- Pass an air cylinder's force into a sliding jaw, and carry the bracket of a second, smaller cylinder.
- Datum: the cylinder's axis where it meets the jaw's front face; x across, z up.
- Jaw: 10 mm plate with its top edge at z = 6 and a notch 30 wide down to z = -15. M8 threads at x = ±30, z = -8 and -28.
- Link, from behind through the notch: 25 mm shoulder on the jaw's front plane, then a 15.94 mm spigot 3 long with an M10 thread in its end.
- Bracket, on the front: M5 screws at x = ±16.5, z = 12, reaching 12.4 mm in; 5 mm dowels at x = ±16.5, z = -7, standing 8 mm proud.
- Loads: link pulls 1,680 N, pushes 1,870 N; bracket lifts with 754 N.
- Room: 49 mm either side of the axis, 50 mm above it.
- 60 a year.

Three neighbours meet here, so thickness matters more than outline. I mill the plate from 6061-T6, 76 x 72 x 20 mm, then tumble and anodise it.

The link's M10 head sinks 10.4 mm from the front, so the bracket can sit flat over it. Behind, a 16 mm bore 3.5 mm deep centres the spigot. That leaves 6.1 mm of metal under the head. Sheared round the 16 mm bore, 1,680 N / 307 mm² is 5.5 MPa.

When the link pushes, its shoulder bears straight on the plate and the four M8 screws hold it to the jaw. The axis lies above all four, so the plate pries about its lower edge, 38 mm below the axis. Each upper screw then takes about 1.1 kN.

The bracket's dowels enter reamed holes 9 mm deep and take its lift in shear. Its screws have threads right through the plate.

CAD program (build123d, mm):

```python
"""Drive plate."""

from functools import cache
from build123d import *

FRONT = (0, -1, 0)
REAR = (0, 1, 0)
BELOW = (Align.CENTER, Align.CENTER, Align.MAX)
SIDES = (-1, 1)
CLEARANCE = {4: 4.5, 5: 5.5, 6: 6.6, 8: 9, 10: 11}
COUNTERBORE = {4: 8, 5: 10, 6: 11, 8: 15, 10: 18}
SINK = {4: 5, 5: 5.4, 6: 6.4, 8: 8.4, 10: 10.4}
LEAD_IN = 0.5
DOWEL_D = 5
DOWEL_DEPTH = 9
REAM_STOCK = 0.2
REAM_RUN_OUT = 1
DOWEL_SLIP = 5.03
JAW_Y = -135
CLAMP_Z = -70
PIVOT_Y = -187
PIVOT_Z = -72
DRIVE_W, DRIVE_T, DRIVE_TOP, DRIVE_BOTTOM, DRIVE_CLIP = 76, 20, 34, -38, 12
DRIVE_OUTLINE = [(-DRIVE_W / 2, DRIVE_BOTTOM, 3), (DRIVE_W / 2, DRIVE_BOTTOM, 3), (DRIVE_W / 2, DRIVE_TOP - DRIVE_CLIP), (DRIVE_W / 2 - DRIVE_CLIP, DRIVE_TOP),
                 (DRIVE_CLIP - DRIVE_W / 2, DRIVE_TOP), (-DRIVE_W / 2, DRIVE_TOP - DRIVE_CLIP)]
DRIVE_SCREWS = [(s * 30, -DRIVE_T, z) for s in SIDES for z in (-8, -28)]
BRACKET_NOSE = 16
BRACKET_BACK = JAW_Y - DRIVE_T - PIVOT_Y
BRACKET_SCREWS = [(s * 16.5, -BRACKET_NOSE, 14) for s in SIDES]
BRACKET_DOWELS = [(x, BRACKET_BACK, -5) for x, _, _ in BRACKET_SCREWS]  # they take the smaller cylinder's thrust
DRIVE_BRACKET_HOLES, DRIVE_DOWELS = ([(x, -DRIVE_T, z + PIVOT_Z - CLAMP_Z) for x, _, z in points] for points in (BRACKET_SCREWS, BRACKET_DOWELS))
SPIGOT_D = 16
SPIGOT_SEAT = 3.5


def at(point, normal, x_dir=None):
    """The place at a point of a face, with z pointing out of the face."""
    return Plane(origin=point, x_dir=x_dir, z_dir=normal).location


def on(points, normal):
    return Locations(*[at(p, normal) for p in points])


def outline(corners):
    """A face through corners (u, v); a third number rounds that corner."""
    with BuildSketch() as shape:
        Polygon(*[c[:2] for c in corners], align=None)
        for u, v, *radius in corners:
            if radius:
                fillet(shape.vertices().sort_by_distance((u, v, 0))[0], radius[0])
    return shape.sketch


def drilled(points, normal, d, depth):
    with on(points, normal):
        Cylinder(d / 2, depth, align=BELOW, mode=Mode.SUBTRACT)


def counterbored(points, normal, thread, depth):
    drilled(points, normal, CLEARANCE[thread], depth)
    drilled(points, normal, COUNTERBORE[thread], SINK[thread])


def lead_in(points, normal, d, size=LEAD_IN):
    with on(points, normal):
        Cone(d / 2, d / 2 + size, size, align=BELOW, mode=Mode.SUBTRACT)


def dowel_holes(points, normal, depth, d=DOWEL_SLIP, run_out=REAM_RUN_OUT):
    """Reamed; a machine reamer leaves the drill's last millimetre."""
    drilled(points, normal, d, depth)
    drilled(points, normal, DOWEL_D - REAM_STOCK, depth + run_out)
    lead_in(points, normal, d)


@cache
def make_drive_plate():
    with BuildPart() as plate:
        with BuildSketch(Plane.XZ):
            add(outline(DRIVE_OUTLINE))
        extrude(amount=DRIVE_T, dir=FRONT)
        drilled(DRIVE_SCREWS, FRONT, CLEARANCE[8], DRIVE_T)
        drilled(DRIVE_BRACKET_HOLES, FRONT, 5, DRIVE_T)
        dowel_holes(DRIVE_DOWELS, FRONT, DOWEL_DEPTH)
        counterbored([(0, -DRIVE_T, 0)], FRONT, 10, DRIVE_T)
        drilled([(0, 0, 0)], REAR, SPIGOT_D, SPIGOT_SEAT)
        lead_in([(0, 0, 0)], REAR, SPIGOT_D)
    return plate.part


result = make_drive_plate()
```
